- Drives a rubber track of 60 mm pitch; one turn must move it 720 mm. 800 a year.
- Track: the cords lie 6 mm outside its inner face. Pockets are 16 mm wide, 11 mm deep, 33 mm long at the mouth and 20 mm at the bottom. Guide lugs stand in two rows 30 mm apart.
- Datum for what follows: the track's mid-plane, outboard positive.
- Gearbox shaft: 25 mm, shoulder at −26, end at +14, tapped M10, with an 8 × 7 × 32 key.
- Outer support: a self-aligning bearing, 17 × 40 × 16, its outer ring held by this part from +32 to +48.
- Retaining: an M10 × 25 cap screw, head 16 × 10, in the shaft's end, with an end plate 34 across and 6 thick that bears on this part at +15.
- Four M8 gearbox bolts, 76 mm from the axis, should be reachable past the part.
- Torque: 130 N m peak, either way. Stones get between tooth and track.

720 / 60 gives twelve teeth. The pitch radius is 720 / 2π = 114.6 mm, and the cords lie 6 mm out, so the rim's radius is 108.6 mm.

Stones make shocks, so I take ductile iron rather than grey. Sand casting gives teeth, spokes and hub in one piece; only the hub is turned and broached. Draft of at least 2° runs both ways from the teeth's middle.

The teeth are 12 mm wide and 10 mm high, leaving 2 mm at each side of a pocket and 1 mm at its bottom. The rim is 20 mm wide and runs 5 mm clear of the lugs.

Four spokes leave windows, so turning the wheel brings each gearbox bolt into reach.

The hub runs from −26 to +48. It seats on the shaft's shoulder, and ends in a 40 mm bearing seat. Between them a 36 mm recess, 17 mm deep, holds the end plate and the retaining screw, 16 mm together. The plate goes in before the bearing; the screw's 16 mm head passes the bearing's bore. At peak the key presses with 10.4 kN on 24 × 3 mm, or 144 MPa.

The part in CadQuery (millimetres):

```python
"""Sprocket. Keyed on the gearbox's shaft; the retaining screw lies in the hub, and comes out through the outer support's self-aligning bearing."""

import math
import cadquery as cq

TOOTH_W = 12
B2203 = (17, 40, 16)
SEAT_TIGHT = 0.02
SPROCKET_R = 108.6
SPROCKET_W = 20
SPROCKET_RIM = 13
TEETH, TOOTH_H, SPOKES = 12, 10, 4
SPROCKET_HUB_D, HUB_IN, HUB_SEAT, HUB_OUT, HUB_ROOM_D = 56, -26, 15, 48, 36  # along the axis, from the teeth
SHAFT_D = 25
KEY_W = 8
KEYWAY_TO = 15.8
DRAFT = 2


def turned(*corners):
    """The revolve about z of a half section of corners (radius, z)."""
    return cq.Workplane("XZ").polyline(corners).close().revolve(360, (0, 0, 0), (0, 1, 0))


def edges_near(radius, within, height):
    """A filter for edges whose middle is near this radius, off the parting and below this height."""
    def test(e):
        p = e.positionAt(0.5)
        return abs(math.hypot(p.x, p.y) - radius) < within and 1e-3 < abs(p.z) < height
    return test


def sprocket_casting(stock=0):
    """Rim, teeth, spokes and hub, drafted from the parting in the teeth's middle; stock lies on the hub's faces."""
    lean, half, hub = math.tan(math.radians(DRAFT)), SPROCKET_W / 2, SPROCKET_HUB_D / 2
    inner, low, high = SPROCKET_R - SPROCKET_RIM, HUB_IN - stock, HUB_OUT + stock

    spoke = (
        cq.Workplane("YZ")
        .polyline([(-13, 0), (-12, -6), (-6, -6), (-4, -8), (4, -8), (6, -6), (12, -6),
                   (13, 0), (12, 6), (6, 6), (4, 8), (-4, 8), (-6, 6), (-12, 6)])
        .close()
        .extrude(SPROCKET_R - 6)
    )

    sections = []
    for z in (-TOOTH_W / 2, 0, TOOTH_W / 2):
        less, tip = abs(z) * lean * 1.5, SPROCKET_R + TOOTH_H
        corners = [(SPROCKET_R - 5, less - 15), (tip - less, less - 6), (tip - less, 6 - less), (SPROCKET_R - 5, 15 - less)]
        sections.append(cq.Wire.makePolygon([cq.Vector(x, y, z) for x, y in corners], close=True))
    tooth = cq.Workplane(obj=cq.Solid.makeLoft(sections, True))

    rim = turned((inner, 0), (inner + half * lean, -half), (SPROCKET_R - half * lean, -half),
                 (SPROCKET_R, 0), (SPROCKET_R - half * lean, half), (inner + half * lean, half))
    casting = turned((0, low), (hub + 1 + low * lean, low), (hub + 1, 0), (hub + 1 - high * lean, high), (0, high))
    for i in range(SPOKES):
        casting = casting.union(spoke.rotate((0, 0, 0), (0, 0, 1), i * 360 / SPOKES))
    casting = casting.union(rim)

    casting = casting.edges().filter(edges_near(hub + 0.8, 0.5, half)).fillet(2)  # the spokes' roots
    casting = casting.edges().filter(edges_near(inner + 0.2, 0.25, half - 1.5)).fillet(2)

    for i in range(TEETH):
        casting = casting.union(tooth.rotate((0, 0, 0), (0, 0, 1), i * 360 / TEETH))
    return casting


seat, floor = (B2203[1] - SEAT_TIGHT) / 2, HUB_OUT - B2203[2]
bore = turned((0, HUB_IN), (SHAFT_D / 2 + 0.5, HUB_IN), (SHAFT_D / 2, HUB_IN + 0.5), (SHAFT_D / 2, HUB_SEAT),
              (HUB_ROOM_D / 2, HUB_SEAT), (HUB_ROOM_D / 2, floor),
              (seat, floor), (seat, HUB_OUT - 1), (seat + 1, HUB_OUT), (0, HUB_OUT))
keyway = (
    cq.Workplane("XY", origin=(0, 0, HUB_IN))
    .box(KEYWAY_TO, KEY_W, HUB_SEAT - HUB_IN, centered=(False, True, False))
)

result = sprocket_casting().cut(bore).cut(keyway)
```
